Cover for a 1U fibre box, opened by hand a few times in its life. Datum: the plane of the rims it rests on, mid-box, y forward, mm. Nothing may stand above z 1.5, because another unit sits there.

The side rims span x ±205 to ±214. The front rim, 1 thick from y 89 to 98, rises 10 degrees to its edge at y 89, so that the cover can rock there. It must hold the cover's front down and earth the cover, and its edge is bare where the two meet. The rear wall's outer face is at y -98.5. Beyond x ±197.5 the rear rim has an edge at y -89.5 that should stop the cover moving back.

Two finger latches at x ±190 push the cover forward with 8 N each. Their springs bear on brackets that are spot-welded under the cover from y -48.4 to -35.4. Each latch has a 24 x 29.5 plate, 1.3 thick, centred at y -72, over a body 19.8 x 16.6 centred at y -73.5 that passes through the cover. They slide 4 forward and 0.7 back, and must lie flush.

To open, the rear is raised 3.5 degrees and the cover drawn back. 5,000 a year.

The cover is 1 mm DC01, turret-punched with lance and emboss tools, folded once and, with the latches' brackets welded on, powder coated. The tabs are masked where they bear on the front rim, and greased there, so that they earth the cover. All forms point down, so the top stays flat under the next unit.

Two tabs, 16 x 8 mm, are lanced down at 40 degrees to slope under the front rim. The latches' forward push drives that slope against the rim's edge, which draws the front down without a fastener. Drawing the cover back frees it.

Each latch lies in a pocket sunk 1.5 mm, with a 25 x 34.5 mm flat and 45 degree walls. The 20.2 x 21.3 mm window gives the latch its 4.7 mm of travel and leaves 2.4 mm rails at its sides. The pockets' rear walls face the ends of the rear rim, with 0.5 mm between, and so stop the cover from sliding off its tabs.

An 8 mm skirt covers the rear joint and stands 0.5 mm clear of the wall.

CAD program (OpenSCAD, mm):

```openscad
// Lid. Origin: mid-box in its top face, 1 above the plane of the rims that it rests on.

$fn = 96;
eps = 0.01;

WIDTH = 428;
DEPTH = 200;
T = 1;  // sheet
R = 1;  // inside bend radius
SIDE = WIDTH / 2;
FRONT = DEPTH / 2 - 2;  // face of the port panel
LIP = 9;
PANEL_RISE = 10;  // the panel's lip rises to its edge, so that the lid can rock this far on it
LID_SIDE = SIDE - 1.5;
SKIRT = 8;
LID_CORNER = 1;
HOOK_X = 195.5;
HOOK_W = 16;
HOOK_L = 8;
HOOK_SLOPE = 40;
HOOK_ROOT = FRONT - LIP - 2 * T / tan(HOOK_SLOPE) - T / 2 * (tan(HOOK_SLOPE / 2) + sin(PANEL_RISE));
LATCH_X = 190;
POCKET_Y = -70.25;
POCKET = [25, 34.5];  // flat of the sunk pocket
POCKET_R = 1.5;
POCKET_H = 1.5;
CUP_Y = -73.5;
STROKE = 4;
OVERRUN = 0.7;  // the overrun lets the bolt's shoulder reach the lip through wear and scatter
PLAY = 0.2;
CUP_W = 16;
CUP_L = 14;
CUP_WALL = 1.3;
CUP_OUT = [CUP_W + 2 * CUP_WALL, CUP_L + 2 * CUP_WALL];
BARB = 0.6;
WINDOW = [CUP_OUT[0] + 2 * (BARB + PLAY), CUP_OUT[1] + STROKE + OVERRUN];  // leaves rails of 2.4
WINDOW_R = 1.5;
WINDOW_Y = CUP_Y + (STROKE - OVERRUN) / 2;

h = T / 2;
rear = -DEPTH / 2;

// the hook's bend has an inside radius of h
bend = HOOK_ROOT - T * tan(HOOK_SLOPE / 2);
flat = HOOK_L - T * tan(HOOK_SLOPE / 2);
bend_sin = sin(HOOK_SLOPE);
bend_cos = cos(HOOK_SLOPE);

function arc(c, r, from, to, n = 24) =
    [for (i = [0:n]) let (a = from + (to - from) * i / n) c + r * [cos(a), sin(a)]];

// end of the hook, at radius r from the axis of its bend
function hook_tip(r) =
    [bend + r * bend_sin + flat * bend_cos, -h - T + r * bend_cos - flat * bend_sin];

// extrudes a profile drawn in Y and Z to both sides of X = 0
module extrude_x(width) {
    rotate([90, 0, 90])
        linear_extrude(width, center = true)
            children();
}

// waste outside a rounded corner that points to +X and +Y
module corner_waste(r) {
    translate([-r, -r])
        difference() {
            square(r + eps);
            circle(r);
        }
}

module sheet() {
    difference() {
        extrude_x(2 * LID_SIDE)
            polygon(concat(
                [[FRONT, 0]],
                arc([rear + R + T, -R - T], R + T, 90, 180),
                [[rear, -SKIRT], [rear + T, -SKIRT]],
                arc([rear + R + T, -R - T], R, 180, 90),
                [[FRONT, -T]]
            ));
        for (m = [0, 1])
            mirror([m, 0, 0]) {
                translate([LID_SIDE, FRONT, -T - eps])
                    linear_extrude(T + 2 * eps)
                        corner_waste(LID_CORNER);
                translate([LID_SIDE, rear - eps, -SKIRT])
                    rotate([-90, 0, 0])
                        linear_extrude(T + 2 * eps)
                            corner_waste(LID_CORNER);
            }
    }
}

// sunk latch pocket and its window
module pocket() {
    translate([0, POCKET_Y, -POCKET_H - T])
        hull()
            for (x = [-1, 1], y = [-1, 1])
                translate([x * (POCKET[0] / 2 - POCKET_R), y * (POCKET[1] / 2 - POCKET_R), 0]) {
                    cylinder(h = POCKET_H, r1 = POCKET_R, r2 = POCKET_R + POCKET_H);
                    translate([0, 0, POCKET_H])
                        cylinder(h = T, r = POCKET_R + POCKET_H);
                }
}

module window() {
    translate([0, WINDOW_Y, -POCKET_H - T - eps])
        linear_extrude(POCKET_H + T + eps)
            offset(r = WINDOW_R)
                square([WINDOW[0] - 2 * WINDOW_R, WINDOW[1] - 2 * WINDOW_R], center = true);
}

// lanced hook that slopes under the panel's lip
module slot() {
    translate([-HOOK_W / 2, HOOK_ROOT, -T - eps])
        cube([HOOK_W, HOOK_L, T + 2 * eps]);
}

module hook() {
    extrude_x(HOOK_W)
        polygon(concat(
            [[HOOK_ROOT - T, 0]],
            arc([bend, -h - T], h + T, 90, 90 - HOOK_SLOPE),
            [hook_tip(h + T), hook_tip(h)],
            arc([bend, -h - T], h, 90 - HOOK_SLOPE, 90),
            [[HOOK_ROOT - T, -T]]
        ));
}

module lid() {
    difference() {
        union() {
            sheet();
            for (s = [-1, 1])
                translate([s * LATCH_X, 0, 0])
                    pocket();
        }
        for (s = [-1, 1]) {
            translate([s * LATCH_X, 0, T])
                pocket();
            translate([s * LATCH_X, 0, 0])
                window();
            translate([s * HOOK_X, 0, 0])
                slot();
        }
    }
    for (s = [-1, 1])
        translate([s * HOOK_X, 0, 0])
            hook();
}

lid();
```
